The inner half of a servo motor's stator core is a 45 mm stack of sheets with twelve teeth. Please design the sheet.

Everything is centred on the motor's axis. Inside turns a ten-pole rotor, 52.4 mm across, at 3000 rpm rated. Twelve coils come ready wound on formers and are slipped on radially from outside. Each former has an opening 7.2 mm wide and sits between 28.1 and 40.9 mm from the axis. Afterwards a separate steel ring closes the magnetic path. It meets the teeth 41 mm from the axis, and the joint may reach 2.5 mm into it; the ring slides on along the axis. The joint carries the peak torque of 9.54 N m. The rotor bore must stay round without a fixture. Cost matters more than the last watt of iron loss.

We build 20,000 of these stacks a year.

With five pole pairs the field alternates at 250 Hz at rated speed. Varnished M400-50A, 0.5 mm thick, is good enough for that and needs only 90 stampings a stack.

Loose teeth would leave the bore's roundness to twelve joints. So the teeth hang together at the bore on bridges 0.5 mm thick. These leak a little flux, but they are thin enough to saturate. The bore is 53.2 mm, which leaves 0.4 mm round the rotor.

Each tooth is 7 mm wide and parallel, so the former slides over it, and spreads into a shoe below 28 mm. Its outer end is a dovetail, 4 mm at the neck, 5 mm at the tip and 2 mm high, narrower than the tooth so that the coil passes. At peak torque each tooth sees 9.54 / 0.0266 / 12 = 30 N at its tip. Over a 14.4 mm lever that bends the neck with under 4 MPa, even without the bridges' help.

The model, in FreeCAD:

```python
"""Tooth lamination."""

import math
import FreeCAD as App
import Part
from FreeCAD import Vector

SHEET = 0.5
TEETH, STATOR_BORE, TOOTH_W, SHOE_X, BRIDGE, BRIDGE_ANGLE = 12, 53.2, 7, 28, 0.5, 4
YOKE_X = 41
DOVETAIL_H = 2
DOVETAIL_NECK = 4
DOVETAIL_W = 5


def polar(radius, angle):
    return radius * math.cos(math.radians(angle)), radius * math.sin(math.radians(angle))


def around(points, count):
    """One sector's (x, y) points, repeated round the axis."""
    return [App.Rotation(Vector(0, 0, 1), 360 * k / count).multVec(Vector(x, y, 0)) for k in range(count) for x, y in points]


def mirrored(points):
    return [(x, -y) for x, y in points] + points[::-1]


def dovetail(play=0):
    return [(YOKE_X, DOVETAIL_NECK / 2 + play), (YOKE_X + DOVETAIL_H + play, DOVETAIL_W / 2 + play)]


TOOTH_OUTLINE = around(mirrored([polar((STATOR_BORE / 2 + BRIDGE) / math.cos(math.radians(BRIDGE_ANGLE)), 180 / TEETH - BRIDGE_ANGLE), (SHOE_X, TOOTH_W / 2), (YOKE_X, TOOTH_W / 2), *dovetail()]), TEETH)

# the twelve teeth hang together on thin bridges, not as loose segments
outline = Part.makePolygon(TOOTH_OUTLINE + TOOTH_OUTLINE[:1])
lamination = Part.Face(outline).extrude(Vector(0, 0, SHEET))
lamination = lamination.cut(Part.makeCylinder(STATOR_BORE / 2, SHEET))

result = lamination
Part.show(result)
```
